- Sheet for the core of a 48 VA mains transformer. It carries the flux through the coil and back along both sides.
- Flux: 0.90 mWb peak at 60 Hz. Keep the core below 1.5 T.
- Sizes from the coil's centre: bore walls at ±12.9 mm, the coil's taped sides at ±25.15 mm, its taped ends at ±18.85 mm.
- The bore leaves 26 mm for the thickness of the whole stack.
- A separate flat strip, 76.2 x 12.7 mm, closes the open end of each sheet. Sheets enter from alternate ends, so each bridges its neighbours' joints.
- A steel frame surrounds the closed core. Inside it measures 77 mm across and 63.9 mm along the coil's axis, and it presses on the sheets' edges.
- Closed box, damp air up to 55 °C. No audible hum.
- 5,000,000 a year.

The flux and the 26 mm of stack set this sheet. I stamp it from 0.5 mm M400-50A. That steel has no preferred direction, which suits flux that turns two corners in one sheet.

With coating and burr a sheet takes 0.52 mm, so 50 fit. A 25.4 mm tongue then gives 25.4 x 50 x 0.5 = 635 mm² of iron, and 0.90 mWb makes 1.42 T. Each outer leg carries half the flux, so it is half as wide, 12.7 mm. The yoke matches it.

The windows are 38.1 mm long. The taped coil takes 37.7 mm, so it can't hold the joints open. Two Es tip to tip enclose slots of 12.7 x 76.2 mm, the size of the closing strip, so a suitable die can cut both without waste there.

The yoke has three 5.5 mm holes. The outer two sit in the corners, where the 18 mm diagonal still leaves 12.5 mm of iron. The middle one lies near the outer edge, where little flux passes.

CAD program (CadQuery, mm):

```python
"""E lamination."""

import cadquery as cq

TONGUE = 25.4
SHEET = 0.5
LEG = TONGUE / 2  # also the yoke's and the window's width
CORE_W = 3 * TONGUE
CORE_H = 2.5 * TONGUE
WINDOW_L = 1.5 * TONGUE
CORE_HOLE, MIDDLE_HOLE_IN = 5.5, 4.5
YOKE_Y = (CORE_H - LEG) / 2
YOKE_HOLES = [(-(CORE_W - LEG) / 2, 0), (0, LEG / 2 - MIDDLE_HOLE_IN), ((CORE_W - LEG) / 2, 0)]

windows = cq.Workplane("XY").rarray(TONGUE + LEG, 1, 2, 1).rect(LEG, WINDOW_L).extrude(SHEET)

sheet = (
    cq.Workplane("XY")
    .center(0, LEG / 2)
    .rect(CORE_W, CORE_H - LEG)
    .extrude(SHEET)
    .cut(windows)
    .faces(">Z")
    .workplane(origin=(0, YOKE_Y, SHEET))
    .pushPoints(YOKE_HOLES)
    .hole(CORE_HOLE)
)

result = sheet
```
